- Job: the pair of red warning lamps on the cabin of a toy boat. They are only for show and don't light.
- Datum: the midpoint between two holes in the cabin's flat roof.
- The holes are 3.2 mm in diameter, 16 mm apart across the boat, and go through a 1.2 mm ABS wall.
- The roof is 38.6 mm wide and 18 mm long, with its front and rear edges rounded at 3 mm. Its front edge is 7 mm ahead of the holes.
- Children pick at it, and the boat is dropped from 850 mm. It must not come off under a 90 N pull, because it is small enough to swallow.
- Indoor use.
- 100,000 a year.

The lamps must look like two and stay on as one, so a bar 5 mm wide and 2 mm thick joins two domes 16 mm apart. One moulding is also harder to pick off than two.

It is injection moulded in red ABS, the roof's own material, so solvent cement fuses them. A 3 mm peg under each dome finds its hole and goes 1.4 mm past the 1.2 mm wall.

Each dome is 11 mm across and 4.4 mm high, with a 4 mm round that gives a fingernail little to catch. A ring-shaped hollow round the peg's root leaves a rim 1.5 mm wide and avoids a thick lump that would sink. The two rims give about 90 mm² of cemented face, so 90 N shared by both domes asks 1 MPa of the joint. If only one dome is pulled, the lever of 8 mm raises that to about 2.4 MPa at its outer edge, still far below what fused ABS holds. Domes, pegs and hollows all lie along one direction, so the mould opens straight.

The model, in OpenSCAD:

```openscad
/*
Beacon. The two red lamps of the boat's cabin.

The boat is drawn keel up: the domes point to -Z, the pegs to +Z, and the front is toward -Y.
The midpoint between the roof's two holes lies at (0, -28, 76), on the roof's outer face.
*/

$fn = 96;

DRAFT = 1.0;
BEACON_Y = -28;
seat = 76;
eps = 0.01;

lamp_x = 8;

pad_size = [2 * lamp_x, 5];
pad_height = 2;

dome_r = 5.5;
dome_end_r = 5.2;
dome_height = 4.4;
dome_round = 4;

peg_d = 3;
peg_height = 2.6;
peg_draft = 0.5;

// The points of an arc about c, from angle a0 to a1.
function arc(c, r, a0, a1, n = 24) =
    [for (i = [0:n]) let (a = a0 + (a1 - a0) * i / n) c + r * [cos(a), sin(a)]];

// The bar between the lamps, narrowing by DRAFT away from the roof.
module pad() {
    inset = 2 * pad_height * tan(DRAFT);
    translate([0, BEACON_Y, seat])
        mirror([0, 0, 1])
            linear_extrude(pad_height, scale = [1 - inset / pad_size.x, 1 - inset / pad_size.y])
                square(pad_size, center = true);
}

// A dome with its rounded crown, and the round pin that goes into the roof.
module lamp() {
    slope = atan((dome_r - dome_end_r) / dome_height);
    reach = dome_round * tan((90 - slope) / 2);
    crown = seat - dome_height;
    rotate_extrude()
        polygon(concat(
            [[0, crown]],
            arc([dome_end_r - reach, crown + dome_round], dome_round, -90, -slope),
            [
                [dome_r, seat],
                [peg_d / 2, seat],
                [peg_d / 2 - peg_height * tan(peg_draft), seat + peg_height],
                [0, seat + peg_height]
            ]
        ));
}

// The ring-shaped hollow around the peg's root.
module hollow() {
    rotate_extrude()
        polygon([
            [peg_d / 2, seat],
            [1.6, seat - 2.9],
            [3.3, seat - 2.2],
            [4, seat],
            [4, seat + eps],
            [peg_d / 2, seat + eps]
        ]);
}

difference() {
    union() {
        pad();
        for (x = [-lamp_x, lamp_x])
            translate([x, BEACON_Y, 0]) lamp();
    }
    for (x = [-lamp_x, lamp_x])
        translate([x, BEACON_Y, 0]) hollow();
}
```
